This is the shaft of a servo motor, at up to 3200 rpm and 31.2 Nm, with 1000 N radial at x = −25 and 300 N axial; x = 0 is the flange face and x grows rearward. The driven end is 24 k6 from x = −50 with an 8 mm key and an M8 centre thread, and behind it come a 30 mm seal whose lip runs at x = 0, a 30 × 16 bearing at 11 to 27 with a circlip in front, a rotor core with a 36 bore at 70 to 218, gripping over its first 70 mm, a 30 mm brake hub at 249 to 269 with an 8 × 7 × 16 key and a circlip behind, and a 25 × 15 bearing at 294 to 309. At x = 316 an encoder enters the tail by a 1:10 taper of 9.25 and an M5 screw; 1,500 a year.

Stress is low. At the inner end of the keyway, bending gives 18 MPa and torsion 13, so 28 MPa combined before the notch effect. C45 is ample, and it can be induction hardened where the seal runs. The shaft is turned from bar, and its seats are ground between centres in one holding, so both bearings, the core and the driven end run true.

Diameters step so that each part slides on from its own end. A 42 mm collar at 65 to 70 stops the core, whose seat is 36.04 for a press fit. The shaft then drops to 35, 30 and 25.

The seal track starts at x = −3.5 with a 20° lead-in for the lip. Its shoulder keeps a coupling hub off the seal, and the root has R1. The keyway is 4 deep, open at the tip, and stops 2 mm short of that shoulder. Reliefs 0.3 deep free the grinding wheel. In the tail, a 60° centre lies outside the taper, so grinding does not touch it.

The part in FreeCAD (millimetres):

```python
"""Shaft."""

from math import radians, tan
import FreeCAD as App
import Part
from FreeCAD import Vector

PITCH = {2.5: 0.45, 3: 0.5, 4: 0.7, 5: 0.8, 6: 1.0, 8: 1.25}
TAP_DRILL = {2.5: 2.05, 3: 2.5, 4: 3.3, 5: 4.2, 6: 5.0, 8: 6.8}
TAP_RUNOUT = 3  # pitches of plain hole under a blind thread
LEAD_IN = 0.5
PILOT_H = 3.5
HOUSING_X = 46
HOUSING_L = 250
SHIELD_X = HOUSING_X + HOUSING_L
BEARING_BORE = 30
BEARING_W = 16
BEARING_X = 11
STACK_X = 78
END_D, END_L, END_CHAMFER, END_ROOT_R = 24, 50, 1, 1  # IEC 60072, k6; its length counts from the flange face
KEY_W, KEY_H, KEYWAY_DEPTH, KEYWAY_STOP = 8, 7, 4, 2  # DIN 6885
END_THREAD, END_THREAD_L, END_CENTRE_D = 8, 19, 9.5  # thread and its length as in DIN 332; the 60 degree centre is smaller than the 12.2 given there
JOURNAL_FIT = 0.01  # k5
TRACK_X = -PILOT_H
TRACK_D = 29.95
TRACK_LEAD_L, TRACK_LEAD_ANGLE = 1.5, 20
CLIP_GROOVE_D = 28.6
CLIP_GROOVE_W = 1.6
SHOULDER_D, COLLAR_D, COLLAR_L, NECK_D = 36, 42, 5, 35
SHAFT_END_X, RELIEF_CUT = 316, 0.3
TAPER_D, TAPER_L, TAPER = 9.25, 13, 0.1  # encoder taper 9.25, 1:10
TAIL_CENTRE_D = 11.5  # the tailstock bears in this 60 degree centre, outside the taper
CORE_SEAT_L = 70
CORE_PRESS = 0.04
RING_T = 8
CORE_X = STACK_X - RING_T
SLEEVE_OUT = 3
SLEEVE_X = SHIELD_X - SLEEVE_OUT
REAR_BEARING_BORE = 25
REAR_BEARING_X = SLEEVE_X + 1  # the hot housing grows 0.25 more than the shaft
BRAKE_HUB_X = 249
BRAKE_HUB_L = 20
BRAKE_KEY_L = 16
ENCODER_SCREW = 5
ENCODER_THREAD = 26
UP, DOWN = Vector(0, 0, 1), Vector(0, 0, -1)


def turned(points):
    """A round piece from the corners (radius, z) of its half section."""
    corners = [Vector(r, 0, z) for r, z in points]
    face = Part.Face(Part.makePolygon(corners + corners[:1]))
    return face.revolve(Vector(0, 0, 0), UP, 360)


def sunk(diameter, depth, place, way):
    """A hole from a place, along way."""
    return Part.makeCylinder(diameter / 2, depth, place, way)


def tapped(size, depth, place, way):
    """A blind tapped hole from a place, along way."""
    return [sunk(size, depth, place, way),
            sunk(TAP_DRILL[size], depth + TAP_RUNOUT * PITCH[size], place, way)]


def keyway(length, y, z):
    """A round-ended slot along the shaft, centred at z, with its floor at y."""
    r = KEY_W / 2
    low, high = z - length / 2 + r, z + length / 2 - r
    a, b, c, d = Vector(-r, y, low), Vector(-r, y, high), Vector(r, y, high), Vector(r, y, low)
    wire = Part.Wire([
        Part.LineSegment(a, b).toShape(),
        Part.Arc(b, Vector(0, y, high + r), c).toShape(),
        Part.LineSegment(c, d).toShape(),
        Part.Arc(d, Vector(0, y, low - r), a).toShape(),
    ])
    return Part.Face(wire).extrude(Vector(0, KEY_H, 0))


END_R, TRACK_R, JOURNAL_R = (END_D + JOURNAL_FIT) / 2, TRACK_D / 2, (BEARING_BORE + JOURNAL_FIT) / 2
CORE_SEAT_R, HUB_SEAT_R, TAIL_R = (SHOULDER_D + CORE_PRESS) / 2, BEARING_BORE / 2 - 0.01, (REAR_BEARING_BORE + JOURNAL_FIT) / 2
SHOULDER_X, CLIP_X = BEARING_X + BEARING_W, BRAKE_HUB_X + BRAKE_HUB_L


def shaft_section():
    """The shaft's outside from tip to tail; z is the station."""
    shoulder, collar, neck, seat_end = SHOULDER_D / 2, COLLAR_D / 2, NECK_D / 2, CORE_X + CORE_SEAT_L
    lead = TRACK_R - TRACK_LEAD_L * tan(radians(TRACK_LEAD_ANGLE))
    return [(END_R - END_CHAMFER, -END_L), (END_R, END_CHAMFER - END_L), (END_R, TRACK_X), (lead, TRACK_X), (TRACK_R, TRACK_X + TRACK_LEAD_L),
            (TRACK_R, BEARING_X - CLIP_GROOVE_W), (JOURNAL_R, BEARING_X), (JOURNAL_R, SHOULDER_X),
            (shoulder, SHOULDER_X), (shoulder, CORE_X - COLLAR_L - 3), (collar, CORE_X - COLLAR_L), (collar, CORE_X),
            (CORE_SEAT_R, CORE_X), (CORE_SEAT_R, seat_end), (neck, seat_end + 2), (neck, BRAKE_HUB_X),
            (HUB_SEAT_R, BRAKE_HUB_X), (HUB_SEAT_R, REAR_BEARING_X - LEAD_IN), (HUB_SEAT_R - LEAD_IN, REAR_BEARING_X),
            (TAIL_R, REAR_BEARING_X), (TAIL_R, SHAFT_END_X - END_CHAMFER), (TAIL_R - END_CHAMFER, SHAFT_END_X)]


def shaft_grooves():
    """Two circlip grooves, and a relief at each shoulder: radius, from, to."""
    clips = [(CLIP_GROOVE_D / 2, start) for start in (BEARING_X - CLIP_GROOVE_W, CLIP_X)]
    reliefs = [(JOURNAL_R, SHOULDER_X - CLIP_GROOVE_W), (CORE_SEAT_R, CORE_X), (HUB_SEAT_R, BRAKE_HUB_X), (TAIL_R, REAR_BEARING_X)]
    return [(radius, start, start + CLIP_GROOVE_W) for radius, start in clips + [(r - RELIEF_CUT, start) for r, start in reliefs]]


shaft = turned([(0, -END_L), *shaft_section(), (0, SHAFT_END_X)])
end_root = [e for e in shaft.Edges if isinstance(e.Curve, Part.Circle)
            and abs(e.Curve.Radius - END_R) < 1e-4 and abs(e.Curve.Center.z - TRACK_X) < 1e-4]
shaft = shaft.makeFillet(END_ROOT_R, end_root)

cutters = [turned([(radius, start), (COLLAR_D, start), (COLLAR_D, end), (radius, end)])
           for radius, start, end in shaft_grooves()]

tip, tail = Vector(0, 0, -END_L), Vector(0, 0, SHAFT_END_X)
cutters += tapped(END_THREAD, END_THREAD_L, tip, UP)
cutters.append(Part.makeCone(END_CENTRE_D / 2, 0, END_CENTRE_D / 2 / tan(radians(30)), tip, UP))
cutters += tapped(ENCODER_SCREW, ENCODER_THREAD, tail, DOWN)
cutters.append(Part.makeCone(TAPER_D / 2, (TAPER_D - TAPER * TAPER_L) / 2, TAPER_L, tail, DOWN))
cutters.append(Part.makeCone(TAIL_CENTRE_D / 2, 0, TAIL_CENTRE_D / 2 / tan(radians(30)), tail, DOWN))

cutters.append(keyway(2 * (END_L + TRACK_X - KEYWAY_STOP), END_D / 2 - KEYWAY_DEPTH, -END_L))
cutters.append(keyway(BRAKE_KEY_L, BEARING_BORE / 2 - KEYWAY_DEPTH, BRAKE_HUB_X + BRAKE_HUB_L / 2))

for cutter in cutters:
    shaft = shaft.cut(cutter)

result = shaft.removeSplitter()
Part.show(result)
```
